A hose reel is driven through a slipping clutch, and we need the hub that carries this clutch on the reel's shaft.

The shaft is 20 mm with a 6 mm key, 20 long. Along it there is 39 of room, from the hull's side plate at 0 to the reel's own hub at 39. Bolt heads on the plate leave a radius of 35 free. The chain runs at 16 from the plate.

The hub must carry, in this order: a friction lining 3 thick, a 5 mm sprocket on a thin bronze bush, a second lining, a 5 mm pressure plate, two disc springs 1.9 high together, and an adjusting nut 8 high. Linings and plate are 64 outside. The pressure plate turns with the hub but slides along it. The springs press with 290 N, and the clutch slips at about 4.4 N m. It gets damp. 150 a year.

The stack is 3 + 5 + 3 + 5 + 1.9 + 8 = 25.9 high, so a 28 sleeve holds it all. With a 9.5 flange behind the friction face the hub is 37.5 long, which leaves 1.5 of the room free. The flange matches the linings at 64.

The sleeve is 35 in diameter and ends in an M35 × 1.5 thread, so the nut sets the slip torque. A slot 6 wide and 2.5 deep guides the pressure plate's tongue and runs out at the threaded end for assembly. It lies opposite the keyway: there it leaves 5 of wall to the bore, where above the keyway it would leave only 2.2.

An M5 set screw in the flange presses on the key. The hub is turned from C45, with sleeve, friction face and bore in one chucking, so that the linings press evenly. Phosphating gives some protection without a thick coat on thread and face.

The part in CadQuery (millimetres):

```python
"""Clutch hub. The friction face is z = 0, 10.5 from the side plate, and z points to the reel; the sleeve carries linings, sprocket, plate and spring, and ends in the nut's thread."""

import cadquery as cq

KEY_W = 6
KEYWAY_TOP = 12.8
SHAFT_D = 20
CLUTCH_D = 64
CLUTCH_SLEEVE = 35
CLUTCH_FLANGE = 9.5
CLUTCH_L = 28
CLUTCH_SLOT_FROM = 7.5
CLUTCH_SLOT_DEPTH = 2.5


def half_section(*corners):
    """Half the section of a round piece, as (radius, height) corners."""
    return cq.Workplane("XZ").polyline(corners).close()


def keyway():
    return cq.Workplane("XY").rect(KEYWAY_TOP, KEY_W, centered=(False, True))


bore, sleeve, rim = SHAFT_D / 2, CLUTCH_SLEEVE / 2, CLUTCH_D / 2
hub = (
    half_section((bore, -CLUTCH_FLANGE), (rim, -CLUTCH_FLANGE), (rim, 0), (sleeve, 0), (sleeve, CLUTCH_L), (bore, CLUTCH_L))
    .revolve(360, (0, 0, 0), (0, 1, 0))
    .faces("<Z or >Z")
    .edges()
    .chamfer(1)
)
hub = hub.cut(keyway().extrude(CLUTCH_L, both=True))
hub = hub.cut(
    cq.Workplane("YZ", origin=(0, 0, -CLUTCH_FLANGE / 2))
    .circle(5 / 2)
    .extrude(CLUTCH_D)
)
slot_plane = cq.Plane(
    origin=(CLUTCH_SLOT_DEPTH - sleeve, 0, CLUTCH_SLOT_FROM + CLUTCH_L / 2),
    xDir=(0, 0, 1),
    normal=(-1, 0, 0),
)
hub = hub.cut(cq.Workplane(slot_plane).slot2D(CLUTCH_L, KEY_W).extrude(KEY_W))

result = hub
```
